This part bolts a servo motor to its machine and carries the front bearing. Datum: flange face, minus toward the motor; angles from horizontal, counterclockwise as seen from the machine.
- Machine: pilot 70 h7, 2.5 mm high; four M5 on a 95 mm circle at 45°; mounting face 80 mm square.
- Outside seal holder: two M3 threads, 30 mm apart, at +1.5.
- Shaft: 12 mm. Lip seal 12 × 22 × 5, from 0 to −5.
- Bearing 15 × 35 × 11, from −8 to −19. A circlip in front of it sweeps 22 mm, from −8 to −7.
- Clamp plate on the bearing's rear face: three M3 screws on a 45 mm circle at 90, 210 and 330°; it needs 0.15 mm of pinch.
- Frame: face at −7, bore 67 mm; M3 threads on a 78 mm circle at 60, 150, 240 and 330°; a 3 mm dowel at 300° stands out 3 mm.

The bearing brings 353 N radially and 163 N axially. Oil reaches the front. Yearly need: 12,000.

Flange, hub and ribs in one piece at 12,000 a year suit die casting in A380. The seats are then turned, so that pilot, bearing and spigot run true to each other.

The flange is 7 mm thick. Behind it a pocket leaves a 3.5 mm web, close to the thickness of the hub's wall. The bearing hub starts at 43 mm, a 4 mm wall round the 35 mm seat, and draft thins it to 3.3 mm at its end. Three bosses on the hub take the clamp plate's screws, and a 3 mm rib ties each boss to the rim.

The hub stops at −18.85, so the outer ring stands 0.15 mm proud and the plate pinches it. A 29 mm relief in front of the bearing clears the circlip.

Counterbores 3.3 mm deep sink the frame screws' heads below the mounting face and leave 3.7 mm of metal under them. They clear the pilot by 1 mm.

The part in CadQuery (millimetres):

```python
"""Front bracket."""

from math import acos, cos, degrees, radians, sin, tan
import cadquery as cq

wall_draft, core_draft = 1, 2.5              # die castings: outside, and on cores
cast_r = 0.8
lead_in = 0.4
slip = 0.03                             # a spigot is so much under its bore
drill_point = 140
m3_clear, m3_head_bore = 3.4, 6
pitch_of = {2: 0.4, 2.5: 0.45, 3: 0.5, 5: 0.8}
flange, flange_t, flange_clip = 80, 7, 4
pilot_d, pilot_h, pilot_bore, recess_z = 70, 2.5, 67, 0.5
boss_d, boss_h, boss_bore = 35, 1.5, 12.6
boss_circle, boss_tap = 30, (4.5, 5.5)  # two M3; a tapped hole is (thread depth, drilled depth)
mount_circle, mount_hole = 95, 5.5
screw_circle = 78
front_angles = (60, 150, 240, 330)
rear_angles = (30, 120, 210, 300)       # the same pinwheel, as seen from behind
head_depth = 3.3
spigot_h, spigot_wall = 3, 3
front_web_z, front_hub_d = -3, 43
front_bearing, front_bearing_z = (15, 35, 11), -8       # 6202
collar_z, retainer_pinch = front_bearing_z - front_bearing[2], 0.15     # the outer ring stands so far out of its seat
front_hub_z = collar_z + retainer_pinch
seal = (12, 22, 5)                      # DIN 3760
relief_d, relief_z = 29, -6.5
retainer_circle, retainer_angles = 45, (90, 210, 330)
retainer_boss, retainer_tap, rib_t = 8, (7.5, 9), 3
dowel_length = 8
dowel_in = 5
dowel_hole = 3.1
dowel_room = dowel_length - dowel_in + 0.5
frame_bore = 67


def polar(diameter, angles):
    return [(diameter / 2 * cos(radians(a)), diameter / 2 * sin(radians(a))) for a in angles]


def lean(height, angle=core_draft):
    return abs(height) * tan(radians(angle))


def turned(points):
    """A half section of (radius, z), revolved about z."""
    return cq.Workplane("XZ").polyline(points).close().revolve(360, (0, 0), (0, 1))


def drilled(d, depth):
    """A blind hole with its point, from z = 0 down."""
    point = d / 2 / tan(radians(drill_point / 2))
    return turned([(0, 0), (d / 2, 0), (d / 2, -depth), (0, -depth - point)])


def tapped(d, thread, depth):
    """A blind thread and its core hole, from z = 0 down."""
    core = d - pitch_of[d]
    point = core / 2 / tan(radians(drill_point / 2))
    return turned([(0, 0), (d / 2, 0), (d / 2, -thread), (core / 2, -thread),
                   (core / 2, -depth), (0, -depth - point)])


def from_front(tool, points, z):
    return [tool.translate((u, v, z)) for u, v in points]


def from_behind(tool, points, z):
    return from_front(tool.rotate((0, 0, 0), (1, 0, 0), 180), points, z)


def hub_outline(z, inset):
    """The bearing hub with its three bosses and the fillets between, drawn in by the inset."""
    hub_r, boss_r, fillet_r = front_hub_d / 2 - inset, retainer_boss / 2 - inset, 2 + inset
    centre_r, reach = retainer_circle / 2, hub_r + fillet_r
    # Angle from a boss to the centre of its fillet
    swing = degrees(acos((reach**2 + centre_r**2 - (boss_r + fillet_r)**2) / (2 * reach * centre_r)))

    def boss_end(angle, side):
        (cx, cy), = polar(retainer_circle, [angle])
        (fx, fy), = polar(2 * reach, [angle + side * swing])
        t = boss_r / (boss_r + fillet_r)
        return cx + t * (fx - cx), cy + t * (fy - cy)

    path = cq.Workplane("XY", origin=(0, 0, z)).moveTo(
        *polar(2 * hub_r, [retainer_angles[0] - 120 + swing])[0])
    for a in retainer_angles:
        path = (
            path.threePointArc(*polar(2 * hub_r, [a - 60, a - swing]))
            .tangentArcPoint(boss_end(a, -1), relative=False)
            .threePointArc(polar(retainer_circle + 2 * boss_r, [a])[0], boss_end(a, 1))
            .tangentArcPoint(polar(2 * hub_r, [a + swing])[0], relative=False)
        )
    return path.close().val()


front_dowel = polar(screw_circle, rear_angles[3:])

spigot_r, spigot_z = (frame_bore - slip) / 2, -flange_t - spigot_h
pocket_r = frame_bore / 2 - spigot_wall

plate = cq.Sketch().rect(flange, flange).vertices().chamfer(flange_clip)
bracket = (
    cq.Workplane("XY", origin=(0, 0, -flange_t))
    .placeSketch(plate)
    .extrude(flange_t, taper=wall_draft)
)

# Pilot ring, recess and boss
pilot = (
    turned([
        (0, 0), (pilot_d / 2, 0), (pilot_d / 2, pilot_h - lead_in), (pilot_d / 2 - lead_in, pilot_h),
        (pilot_bore / 2, pilot_h), (pilot_bore / 2 - lean(pilot_h, 8), recess_z),
        (boss_d / 2, recess_z), (boss_d / 2 - lean(boss_h, 8), boss_h), (0, boss_h)])
    .edges("%CIRCLE")
    .filter(lambda e: abs(e.Center().z - recess_z) < 0.01 and e.radius() > boss_d / 2 + 1)
    .fillet(cast_r)
)
bracket = bracket.union(pilot)

# Spigot, and the pocket inside it
bracket = bracket.union(turned([
    (0, -flange_t), (spigot_r, -flange_t), (spigot_r, spigot_z + lead_in),
    (spigot_r - lead_in, spigot_z), (0, spigot_z)]))
bracket = bracket.cut(
    cq.Workplane("XY", origin=(0, 0, spigot_z))
    .circle(pocket_r)
    .extrude(front_web_z - spigot_z, taper=core_draft)
)

# Bearing hub with the retainer's three bosses, and a rib from each
hub = cq.Solid.makeLoft(
    [hub_outline(front_web_z, 0), hub_outline(front_hub_z, lean(front_hub_z - front_web_z))], True)
ribs = (
    cq.Workplane("XY", origin=(0, 0, front_web_z))
    .polarArray(pocket_r - 2, retainer_angles[0], 360, 3)
    .rect(8, rib_t)
    .extrude(-flange_t - front_web_z, taper=core_draft)
)
bracket = (
    bracket.union(cq.Workplane(obj=hub))
    .union(ribs)
    .edges(cq.selectors.BoxSelector(
        (-flange, -flange, front_web_z - 0.1), (flange, flange, front_web_z + 0.1), boundingbox=True))
    .fillet(cast_r)
)

# Shaft hole, seal seat, room for the circlip, bearing seat H7
seal_r, seat_r = seal[1] / 2, front_bearing[1] / 2
bracket = bracket.cut(turned([
    (0, boss_h), (boss_bore / 2, boss_h), (boss_bore / 2, 0), (seal_r, 0), (seal_r, relief_z + lead_in),
    (seal_r + lead_in, relief_z), (relief_d / 2, relief_z), (relief_d / 2, front_bearing_z),
    (seat_r, front_bearing_z), (seat_r, front_hub_z + lead_in), (seat_r + lead_in, front_hub_z),
    (0, front_hub_z)]))

bracket = (
    bracket.copyWorkplane(cq.Workplane("XY"))
    .polarArray(mount_circle / 2, 45, 360, 4)
    .hole(mount_hole)
)
bracket = (
    bracket.copyWorkplane(cq.Workplane("XY"))
    .pushPoints(polar(screw_circle, front_angles))
    .cboreHole(m3_clear, m3_head_bore, head_depth)
)
for tool in (
    from_front(tapped(3, *boss_tap), polar(boss_circle, (0, 180)), boss_h)
    + from_behind(tapped(3, *retainer_tap), polar(retainer_circle, retainer_angles), front_hub_z)
    + from_behind(drilled(dowel_hole, dowel_room), front_dowel, -flange_t)
):
    bracket = bracket.cut(tool)

result = bracket
```
